The rear ball bearing of a 220 V motor sits close to a live circuit board. Something must hold the bearing in the plastic housing and insulate the shaft's end from the board. Distances run back from the bearing's front face.
- Bearing: 5 by 9 by 3 mm. The inner ring is 6.3 mm across and turns at up to 35,000 rpm with the shaft, which ends flush with the bearing's rear face. Neither may rub.
- Housing: a rib in each half, from 0.1 to 2.9 mm. Together they form a 12 mm round hole and close on the part from both sides.
- The part must not slip back through the hole.
- The commutator ends 4 mm ahead of the bearing. The board begins 5 mm behind the bearing's front face.
- The housing halves may meet slightly out of line, and the bearing must not be pinched by them.
- 5,000 are needed each year.

Silicone rubber insulates, stands a motor's warmth and gives way where the two housing halves do not quite meet. A hard plastic cup would pass their error on to the thin bearing ring.

The bore is 8.6 mm, so the 9 mm bearing stretches it and is gripped. Outside, the cup is 12.4 mm in a 12 mm hole. Its 1.9 mm wall is squeezed into a 1.5 mm space, which holds bearing and cup without play.

The rear is closed by a 1 mm floor, so no straight path leads from shaft to board. Ahead of the floor is a recess 7.5 mm across and 0.4 mm deep. The outer ring rests on its edge, while the shaft and the 6.3 mm inner ring turn clear of the rubber.

A 15 mm flange, 1.2 mm thick, lies in front of the rib and stops the cup from being pushed back through the hole. The cavity opens only to the front and has no undercut, so the cup strips off a plain core.

CAD program (CadQuery, mm):

```python
"""Bearing cup."""

import cadquery as cq

REAR_BEARING = (5, 9, 3)
CUP_SEAT = 12
CUP_T = 1.2

_, d, width = REAR_BEARING
seat, bore, floor = CUP_SEAT + 0.4, d - 0.4, width + 0.4

result = (
    cq.Workplane("XY", origin=(0, 0, -CUP_T))
    .circle(15 / 2)
    .extrude(CUP_T)
    .faces(">Z")
    .workplane()
    .circle(seat / 2)
    .extrude(floor + 1)
    .faces("<Z")
    .workplane()
    .cboreHole(7.5, bore, CUP_T + width, depth=CUP_T + floor)
)
```
